Design the rear cover of a servo motor, which houses the encoder and carries two upright circular receptacles. It continues a finned body 121 mm square whose notched corners must stay open for the mounting screws' key. Measured from its front joint, with the shaft axis as centre, it fits over a 99.92 mm spigot 6 mm long with an O-ring, and over a 2.5 mm dowel that stands out 4 mm at (-40.7, -40.7). The encoder is 37 mm across, and its leads loop back to 56 mm. Four M4 screws at (±44.1, ±34.5) run on through the plate in front and also hold a flat rear lid. Each receptacle has a 38 mm square flange, M3 screws on a 29.4 mm square and a 28.6 mm rear barrel; their centres lie at x = ±20.5, 35 mm back. The joints must keep out water jets, and 400 covers are needed a year.

Fins, notches and bore all run lengthwise, so the cover is sawn from a 6063-T6 extrusion. At 400 a year that needs only an extrusion die, and no draft spoils the section. A length of 60 mm clears the lead loops by about 4 mm.

The top has no fins. It is a flat 54.5 mm above the axis and 79.4 mm wide, enough for two flanges that span 79 mm. Two 29.5 mm wells let the barrels and leads through.

The 91 mm bore is opened to 100 mm for the first 7 mm, with a 1 mm lead-in that eases the O-ring past the edge. A face groove 1.5 mm deep at the rear takes the lid's O-ring, inside the four screw holes, so these need no seals.

The receptacles' M3 threads are 6 mm deep and blind. Their drillings stop about 1.7 mm short of the bore, so no screw opens a way for water.

The part in FreeCAD (millimetres):

```python
"""Large cover."""

import math

import FreeCAD as App
import Part
from FreeCAD import Vector

PITCH = {3: 0.5, 4: 0.7, 5: 0.8, 6: 1.0}
CLEARANCE = {3: 3.4, 4: 4.5, 5: 5.5}
LEAD_IN = 1  # chamfer of a bore that an O-ring enters
NOTCH_R, FIN_TIP_R = 3.5, 0.8
FIN_GROOVES = 8  # on each face
SHIELD_T, COVER_L = 13, 60
REGISTER_L = 7
GLAND_W = 2.7
GLAND_H = 1.5
DOWEL_D, DOWEL_OUT = 2.5, 5  # the dowels only clock the pieces, and stand 1.5 d from each face of the small frame's corner wall
DOWEL_SLIP = DOWEL_D + 0.2
DOWEL_ANGLE = 225
SHELLS = {20: (38, 29.4, 31.75), 18: (35, 27, 28.58)}
WELL_D = {20: 29.5, 18: 26.5}
RECEPTACLE_X = 20.5
RECEPTACLE_THREAD = 6  # blind, so that no screw leads into the motor


def polar(r, angle):
    return r * math.cos(math.radians(angle)), r * math.sin(math.radians(angle))


def rectangle(w, h):
    return [(w / 2, h / 2), (-w / 2, h / 2), (-w / 2, -h / 2), (w / 2, -h / 2)]


# Outside
side = 121
flange_t = 15.5
housing_l = 112.5
plate_t = 8
field = 40.5  # half the width of a finned face
notch = 50.5  # where the 45 degree face meets the ledge; it clears the ISO 7089 washer of an M8 or M6 mounting screw
fin_pitch = 9.3
groove_w = 5.3
groove_depths = (5.5, 7, 10.5, 11)  # from the middle outward
flat = 54.5  # the cover's top
receptacle_z = 184
power_shell = 20
bolt_r, bolt_angle = 56, 52

# Body
stator_d = 100
cover_bore = stator_d - 9
diagonal_r = 57.5

# Stations along the shaft
shield_z = flange_t + housing_l
plate_z = shield_z + SHIELD_T
cover_z = plate_z + plate_t

rear_cord_d = stator_d - 2 * GLAND_H

# Hole patterns
across, up = polar(bolt_r, bolt_angle)
cover_screws = rectangle(2 * up, 2 * across)
dowel = polar(diagonal_r, DOWEL_ANGLE)
receptacles = [(-RECEPTACLE_X, power_shell), (RECEPTACLE_X, 20)]  # power, feedback


def face_gland(bore, z):
    """An O-ring groove in a face, from z downward."""
    base = Vector(0, 0, z - GLAND_H)
    outer = Part.makeCylinder(bore / 2 + GLAND_W, GLAND_H, base)
    return outer.cut(Part.makeCylinder(bore / 2, GLAND_H, base))


def drill_depth(d, thread):
    return thread + 3 * PITCH[d]


def tapped(d, thread, place, direction):
    """A blind tapped hole."""
    hole = Part.makeCylinder(d / 2, thread, place, direction)
    return hole.fuse(Part.makeCylinder((d - PITCH[d]) / 2, drill_depth(d, thread), place, direction))


def body_corners(half, top):
    """The notched square of the body: half wide, and top high above the axis."""
    a, c = field, notch
    right = [(a, -half), (a, -c), (c, -a), (half, -a),
             (half, a), (c, a), (a, c), (a, top)]
    return right + [(-x, y) for x, y in reversed(right)]


def fin_groove(half, y, depth):
    """A round-bottomed groove in the +x face."""
    r = groove_w / 2
    x = half - depth + r
    low, high = Vector(x, y - r, 0), Vector(x, y + r, 0)
    sides = Part.makePolygon([high, Vector(half + 1, y + r, 0), Vector(half + 1, y - r, 0), low])
    bottom = Part.Arc(low, Vector(half - depth, y, 0), high).toShape()
    return Part.Face(Part.Wire(sides.Edges + [bottom])).extrude(Vector(0, 0, COVER_L))


def upright_edges(shape):
    return [e for e in shape.Edges if e.BoundBox.ZLength > COVER_L / 2]


def profile(top):
    """The extruded section, finned on three faces and flat on top."""
    half = side / 2
    points = [Vector(x, y, 0) for x, y in body_corners(half, top)]
    body = Part.Face(Part.makePolygon(points + points[:1])).extrude(Vector(0, 0, COVER_L))
    notches = [e for e in upright_edges(body)
               if max(abs(e.CenterOfMass.x), abs(e.CenterOfMass.y)) < notch + 0.01]
    body = body.makeFillet(NOTCH_R, notches)

    grooves = []
    for face in (0, 180, 270):
        for k in range(FIN_GROOVES):
            place = k - (FIN_GROOVES - 1) / 2
            groove = fin_groove(half, place * fin_pitch, groove_depths[int(abs(place))])
            groove.rotate(Vector(0, 0, 0), Vector(0, 0, 1), face)
            grooves.append(groove)
    body = body.cut(grooves)

    tips = [e for e in upright_edges(body)
            if max(abs(e.CenterOfMass.x), abs(e.CenterOfMass.y)) > half - 0.01
            or e.CenterOfMass.y > top - 0.01]
    return body.makeFillet(FIN_TIP_R, tips)


def receptacle_screws():
    """The eight screws of both receptacles, seen from above."""
    return [(x + dx, dy) for x, shell in receptacles for dx, dy in rectangle(SHELLS[shell][1], SHELLS[shell][1])]


def cover_register():
    r = stator_d / 2
    return [(r + LEAD_IN, 0), (r, LEAD_IN), (r, REGISTER_L), (cover_bore / 2, REGISTER_L + r - cover_bore / 2)]


cover = profile(flat)

# Bore and register
section = [(0, 0)] + cover_register() + [(cover_bore / 2, COVER_L), (0, COVER_L)]
points = [Vector(r, 0, z) for r, z in section]
bore = Part.Face(Part.makePolygon(points + points[:1])).revolve(Vector(0, 0, 0), Vector(0, 0, 1), 360)
cover = cover.cut(bore)

cover = cover.cut(face_gland(rear_cord_d, COVER_L))  # under the rear plate

holes = [Part.makeCylinder(CLEARANCE[4] / 2, COVER_L, Vector(x, y, 0)) for x, y in cover_screws]
holes.append(Part.makeCylinder(DOWEL_SLIP / 2, DOWEL_OUT + 1, Vector(dowel[0], dowel[1], 0)))
cover = cover.cut(holes)

top_z = receptacle_z - cover_z
down = Vector(0, -1, 0)
wells = [Part.makeCylinder(WELL_D[shell] / 2, flat / 2, Vector(x, flat, top_z), down)
         for x, shell in receptacles]  # the way for the leads
cover = cover.cut(wells)

screws = [tapped(3, RECEPTACLE_THREAD, Vector(x, flat, top_z - y), down) for x, y in receptacle_screws()]
cover = cover.cut(screws)

result = cover.removeSplitter()
Part.show(result)
```
